- The housing round the two gears of a pump that delivers at 20 MPa.
- Datum: front face, drive gear axis at (0, 0); the second gear turns at (-22, 0).
- Inside, end to end: a bearing block 16 long, gears 10.1 wide, another block of 16, with 0.1 of end play in all. Gear tips are 24.94 in diameter, the blocks 24.96.
- Flat covers close both ends. Oil enters through a 10 mm hole at (-11, 14) in the rear one and leaves through a channel at (-11, -11) in the front one, which runs on to (-11, -27).
- Four M8 screws pass from end to end at (11, ±25) and (-33, ±25).
- Two 4 mm dowels stand 6 mm out of the front cover at (18, 13) and (-40, -16).
- Must pass through a 120 mm opening centred on the drive axis.
- Works in oil; 2,000 a year.

Everything here runs straight from end to end, which suits an extrusion: 6061-T6 with the figure-eight void in it, sawn, faced to 42.2 and bored. Only a thin skin is left for the boring tool.

The bores are 25, giving the gear tips 0.03 mm of clearance. Across the bores, 20 MPa x 47 mm pulls on two side walls of 10.5, an average of 45 MPa; with bending I estimate a peak near 100, to be tested, against a yield of about 240. A port through the wall would weaken it there, so oil enters and leaves endways, through slots 10 and 7 wide beside the mesh.

Each end has a groove 2.5 wide and 1.4 deep for a 1.78 cord. It runs round bores, inlet and outlet in arcs and tangents, so one ring seals all of them. The dowel holes are an easy 4.03, 7 deep, and their uneven places let the body go on one way only. The outline is 68 x 76 with 11 mm corners, which clears the opening.

The part in CadQuery (millimetres):

```python
"""Pump body."""

import math
import cadquery as cq

CLEAR_M8 = 9
GALLERY_D = 7
CHECK_Y = -27
GROOVE_W = 2.5
CENTRES = 22
GEAR_BORE = 25
GEAR_W = 10.1
PUMP_W, PUMP_H, PUMP_R, PUMP_X = 68, 76, 11, -CENTRES / 2
BUSH_BLOCK_L = 16
END_FLOAT = 0.1
BODY_L = 2 * BUSH_BLOCK_L + GEAR_W + END_FLOAT
GEAR_AT = [(0, 0), (-CENTRES, 0)]
OUTLET = (PUMP_X, CHECK_Y)
INLET = (PUMP_X, 14)
INLET_D = 10
DELIVERY = (PUMP_X, -11)
MOUNT_AT = [(PUMP_X + s * 22, -s * 25) for s in (1, -1)]
TIE_AT = [(x, -y) for x, y in MOUNT_AT]
DOWEL_AT = [(PUMP_X + 29, 13), (PUMP_X - 29, -16)]  # uneven, so that the body goes on one way only
DOWEL_SLIP = 4.03
DOWEL_DRILL = 3.8
DOWEL_DEEP = 7
CORD_GROOVE = 1.4
SEAL_LAND = 3.5


def point(d):
    """Height of a 118 degree drill point."""
    return d / 2 * math.tan(math.radians(31))


def pump_room(bore):
    """The figure-eight bore, with the inlet slot above the mesh and a short delivery slot below it."""
    room = cq.Workplane("XY")
    for x, y in GEAR_AT:
        room = room.union(cq.Workplane("XY").center(x, y).circle(bore / 2).extrude(BODY_L))
    for (x, y), width in ((INLET, INLET_D), (DELIVERY, GALLERY_D)):
        slot = cq.Workplane("XY").center(x, y / 2).slot2D(abs(y) + width, width, 90).extrude(BODY_L)
        room = room.union(slot)
    return room


def cover_seal_line(side):
    """Line round bore, inlet and outlet, at a distance from the middle of the groove: four arcs and their common tangents."""
    arcs = [(GEAR_AT[0], GEAR_BORE), (INLET, INLET_D), (GEAR_AT[1], GEAR_BORE), (OUTLET, GALLERY_D)]
    arcs = [(centre, d / 2 + SEAL_LAND + side) for centre, d in arcs]
    tangents = []
    for ((ax, ay), ra), ((bx, by), rb) in zip(arcs, arcs[1:] + arcs[:1]):
        out = math.atan2(by - ay, bx - ax) - math.acos((ra - rb) / math.hypot(bx - ax, by - ay))
        c, s = math.cos(out), math.sin(out)
        tangents.append(((ax + ra * c, ay + ra * s), (bx + rb * c, by + rb * s)))
    line = cq.Workplane("XY").moveTo(*tangents[0][0])
    for (_, end), (following, _) in zip(tangents, tangents[1:] + tangents[:1]):
        line = line.lineTo(*end).tangentArcPoint(following, relative=False)
    return line.close()


body = (
    cq.Workplane("XY")
    .box(PUMP_W, PUMP_H, BODY_L, centered=(True, True, False))
    .edges("|Z")
    .fillet(PUMP_R)
    .translate((PUMP_X, 0, 0))
    .cut(pump_room(GEAR_BORE))
    .faces(">Z")
    .workplane(origin=(0, 0, 0))
    .pushPoints(MOUNT_AT + TIE_AT)
    .hole(CLEAR_M8)
)

groove = (
    cover_seal_line(GROOVE_W / 2)
    .extrude(CORD_GROOVE)
    .cut(cover_seal_line(-GROOVE_W / 2).extrude(CORD_GROOVE))
)
body = body.cut(groove).cut(groove.translate((0, 0, BODY_L - CORD_GROOVE)))

dowel_hole = (
    cq.Workplane("XZ")
    .polyline(
        [
            (0, 0),
            (DOWEL_SLIP / 2, 0),
            (DOWEL_SLIP / 2, DOWEL_DEEP),
            (DOWEL_DRILL / 2, DOWEL_DEEP),
            (DOWEL_DRILL / 2, DOWEL_DEEP + 1),
            (0, DOWEL_DEEP + 1 + point(DOWEL_DRILL)),
        ]
    )
    .close()
    .revolve(360, (0, 0, 0), (0, 1, 0))
)
for x, y in DOWEL_AT:
    body = body.cut(dowel_hole.translate((x, y, 0)))

result = body
```
